Two cables leave an actuator's motor cover through its end plate. People will pull and push on them, and none of that may reach the connectors inside.

- End plate: 2 mm thick, with a notch 15 wide, open at the plate's edge and 13 deep; its inner corners have a 3 mm radius.
- The cover's wall, 1.5 thick, stands behind the plate along that open edge.
- Cables: two, 4.5 in diameter, one above the other, 8 apart, centred 9 from the edge.
- A 3.6 mm cable tie is to hold both jackets inside the cover.
- Nothing may stand out past the plate's edge.
- The plate is slid on sideways, after the cables are in place.
- 55 °C inside; 3,000 a year.

This has to be rigid, because it passes the pull from the cables to the plate. I mould it in PA6.

The plate slides into a 2.2 mm groove. Outside, a flange overlaps the notch by 1.5 and stops the grommet going in; inside, two rails overlap by the same amount and stop it coming out. The rails begin 0.1 from the cover's wall, so the wall keeps the grommet from sliding out of the notch, without a screw.

The cables pass through 4.7 holes whose outer ends are countersunk, so a bent jacket doesn't lie on a sharp edge.

A tongue, 7 wide, 3 thick and 7 long, reaches inwards between the cables. Its waist is 4.5 wide and 3.8 long, and a 3.6 tie pulled round both jackets drops into it and can't slide along. Groove and waist are undercuts, so the mould needs a slide from each side.

CAD program (CadQuery, mm):

```python
"""Grommet. A rigid bushing, keyed in the end plate by its flange and two rails. Both cables are tied to the waist of its tongue.

The origin is on the actuator's axis, at the plate's inner face. The plate's open edge is at X = -32.5, Y points up, and Z points out of the cover.
"""

import cadquery as cq

CASE_W = 50
CASE_H = 35
CASE_SHIFT = (CASE_H - CASE_W) / 2
COVER_WALL = 1.5
PLATE_T = 2
CABLE_D, CABLE_Y, CABLE_PITCH = 4.5, -23.5, 8
NOTCH_END, NOTCH_W, NOTCH_R = -19.5, 15, 3
GROMMET_LIP, GROMMET_PLAY, GROMMET_RAIL_W = 1.5, 0.2, 2.5
GROMMET_HOLE_D = CABLE_D + GROMMET_PLAY
TIE_W = 3.6
TONGUE_W, TONGUE_T, TONGUE_L, WAIST_L = 7, 3, 7, TIE_W + 0.2


def notch(grow, start, height):
    """The grommet's notch, grown all round, from its open side at start."""
    return (
        cq.Workplane("XY", origin=(start, 0, 0))
        .box(NOTCH_END + grow - start, NOTCH_W + 2 * grow, height, centered=(False, True, False))
        .edges("|Z and >X")
        .fillet(NOTCH_R + grow)
    )


edge, groove, fit = CASE_SHIFT - CASE_W / 2, PLATE_T + GROMMET_PLAY, GROMMET_PLAY / 2
rail_start, rail_end = edge + COVER_WALL + fit, NOTCH_END - NOTCH_R

body = notch(-fit, edge, groove)
flange = notch(GROMMET_LIP, edge, GROMMET_LIP - GROMMET_PLAY).translate((0, 0, groove))
rails = (
    cq.Workplane("XY", origin=((rail_start + rail_end) / 2, 0, 0))
    .rarray(1, NOTCH_W + 2 * GROMMET_LIP - GROMMET_RAIL_W, 1, 2)
    .rect(rail_end - rail_start, GROMMET_RAIL_W)
    .extrude(-GROMMET_LIP)
)
waist = (
    cq.Workplane("XY", origin=(CABLE_Y, 0, -GROMMET_LIP))
    .rarray(CABLE_D + TONGUE_W, 1, 2, 1)
    .rect(TONGUE_W, TONGUE_T)
    .extrude(-WAIST_L)
)
tongue = (
    cq.Workplane("XY", origin=(CABLE_Y, 0, 0))
    .rect(TONGUE_W, TONGUE_T)
    .extrude(-TONGUE_L)
    .cut(waist)
)

grommet = (
    body.union(flange)
    .union(rails)
    .union(tongue)
    .copyWorkplane(cq.Workplane("XY", origin=(CABLE_Y, 0, PLATE_T + GROMMET_LIP)))
    .rarray(1, CABLE_PITCH, 1, 2)
    .cskHole(GROMMET_HOLE_D, GROMMET_HOLE_D + 1, 60)
)

result = grommet
```
